A drone's upright rotor shaft is turned through this gear by a motor that lies level beneath it. Heights are measured down from the underside of the shaft's collar, in mm.

- Shaft: 1.5 across, knurled below the collar; the gear is pushed up against the collar, which is 0.5 thick.
- The collar runs under an upper bush. A lower bush, 3 across, has its top face 8.9 below the upper bush's face. Total end play wanted: 0.15. The gear must take pushes from above onto the lower bush.
- Pinion: 9 teeth, module 0.3, 20°, profile shift 0.4, outside diameter 3.48. Its axis is level, 5.0 below the upper bush's face, and meets the shaft's axis. That is 4.4 down with the collar 0.1 clear of that bush, as drawn, 4.5 in flight and 4.35 with the rotor pushed down. It ends 3.2 from the shaft's axis and is 3.3 long. Ratio 4:1.
- Pod wall at radius 6.6.
- Torque at the shaft: 3.2 mN m rated, 4.5 peak, at up to 13,750 rpm.
- Rotor thrust pulls the shaft up.
- 800,000 a year, running dry.

Running dry against a plastic pinion calls for a slippery material, so the gear is moulded acetal. It has 36 teeth on the underside of a disc, above the pinion, so that thrust lifts it out of the mesh and never presses the teeth together.

On a face gear the right tooth form changes with the radius. Each tooth is therefore drawn through three sections, at radii of 5.2, 5.65 and 6.1 mm, each the rack that rolls with the pinion there. The face is only 0.9 mm wide, because the form soon becomes poor further in or out. Backlash is 0.08 mm as drawn. In flight the gear rises by 0.1 mm and the backlash grows to 0.08 + 2 × 0.1 × 0.224 = 0.12 mm, set by the steep flanks at the inner radius. Pushed down, the gear sinks by 0.05 mm and the flatter flanks at the outer radius leave only 0.08 − 2 × 0.05 × 0.667 = 0.01 mm. Moulded parts are easily off by a few hundredths, which uses that up, and then the teeth take the push instead of the lower bush. As drawn, the gear doesn't surely meet that need: BACKLASH must go up to 0.12. This leaves 0.12 − 0.067 = 0.05 mm when pushed down, and 0.12 + 0.045 = 0.16 mm in flight, which does no harm in a drive that turns one way. The teeth become 0.04 mm thinner, and their tips at the outer radius 0.055 mm wide instead of 0.095.

The web behind the teeth is 1.1 mm thick. A hub 3.4 mm across runs down past the end of the pinion, with 1.5 mm to spare. Its length follows from the bushes: 8.9 − 0.5 − 0.15 = 8.25 mm. With the thinner teeth, its lower end stands on the lower bush when the rotor is pushed down, and the long bore keeps the disc square on the shaft.

The part in FreeCAD (millimetres):

```python
"""Crown gear. Drawn teeth up, with its top, which meets the collar, at z = 0. The constants in _Z, CROWN_TOP and CROWN_BOTTOM are heights above the pod's lower seam, with the collar LIFT below the upper bush. At each radius a tooth is that of the rack which rolls on the pinion there."""

import math
import FreeCAD as App
import Part
from FreeCAD import Vector

WALL = 1.0
DISH_H = 3.5
MOTOR_Z = 4.4
MODULE, PRESSURE, PINION_TEETH, CROWN_TEETH, SHIFT, BACKLASH = 0.3, 20, 9, 36, 0.4, 0.08
RATIO = CROWN_TEETH / PINION_TEETH
CROWN_IN, CROWN_OUT, CROWN_HUB = 5.2, 6.1, 3.4
SHAFT_D = 1.5
COLLAR_T = 0.5
BUSH_L = 3
LOWER_BUSH_Z, UPPER_BUSH_Z = WALL - DISH_H, 9.4
END_PLAY, LIFT = 0.15, 0.1
CROWN_TOP, CROWN_BOTTOM = UPPER_BUSH_Z - LIFT - COLLAR_T, LOWER_BUSH_Z + BUSH_L + END_PLAY - LIFT
CROWN_ROOT, CROWN_WEB = CROWN_TOP - MOTOR_Z - 1.85, 1.1  # the floor of its teeth, down from its top
KNURL_TIGHT = 0.015


def tan(degrees):
    return math.tan(math.radians(degrees))


def outline(points):
    """A closed wire through points."""
    return Part.makePolygon(points + points[:1])


def turned(profile):
    """A profile (r, z), revolved about the z axis."""
    face = Part.Face(outline([Vector(r, 0, z) for r, z in profile]))
    return face.revolve(Vector(0, 0, 0), Vector(0, 0, 1), 360)


PITCH_R = MODULE * PINION_TEETH / 2
BASE_R = PITCH_R * math.cos(math.radians(PRESSURE))
GAP_R = PITCH_R - MODULE * (1.25 - SHIFT)


def half_tooth(r):
    """Half the angle, in radians, that a pinion tooth takes at radius r."""
    involute = lambda a: math.tan(a) - a
    return (math.pi / 2 + 2 * SHIFT * tan(PRESSURE)) / PINION_TEETH + involute(math.radians(PRESSURE)) - involute(math.acos(min(BASE_R / r, 1)))


axis, length, bore = CROWN_TOP - MOTOR_Z, CROWN_TOP - CROWN_BOTTOM, (SHAFT_D - KNURL_TIGHT) / 2
root, tip, sections = CROWN_ROOT, axis - GAP_R - 0.09, []
for r in (CROWN_IN, (CROWN_IN + CROWN_OUT) / 2, CROWN_OUT):
    rolling = r / RATIO
    half = lambda z: rolling * (math.pi / PINION_TEETH - half_tooth(rolling)) - BACKLASH / 2 + (axis - rolling - z) * math.tan(math.acos(BASE_R / rolling))
    foot = min(half(root), math.pi * r / CROWN_TEETH - 0.03)
    sections.append(outline([Vector(r, y, z) for y, z in [
        (-foot, root - 0.1), (foot, root - 0.1), (foot + 1e-3, root), (half(tip), tip), (-half(tip), tip),
        (-foot - 1e-3, root)]]))

gear = turned([(bore, 0), (CROWN_HUB / 2, 0), (CROWN_HUB / 2, root - CROWN_WEB), (CROWN_OUT + 0.05, root - CROWN_WEB),
               (CROWN_OUT + 0.05, root), (CROWN_IN - 0.1, root), (CROWN_IN - 0.3, root - 0.15),
               (CROWN_HUB / 2 + 0.05, root - 0.15), (CROWN_HUB / 2 - 0.05, length), (bore, length)])
tooth = Part.makeLoft(sections, True, True)
teeth = [tooth.rotated(Vector(0, 0, 0), Vector(0, 0, 1), k * 360 / CROWN_TEETH) for k in range(CROWN_TEETH)]

result = gear.multiFuse(teeth).removeSplitter()
Part.show(result)
```
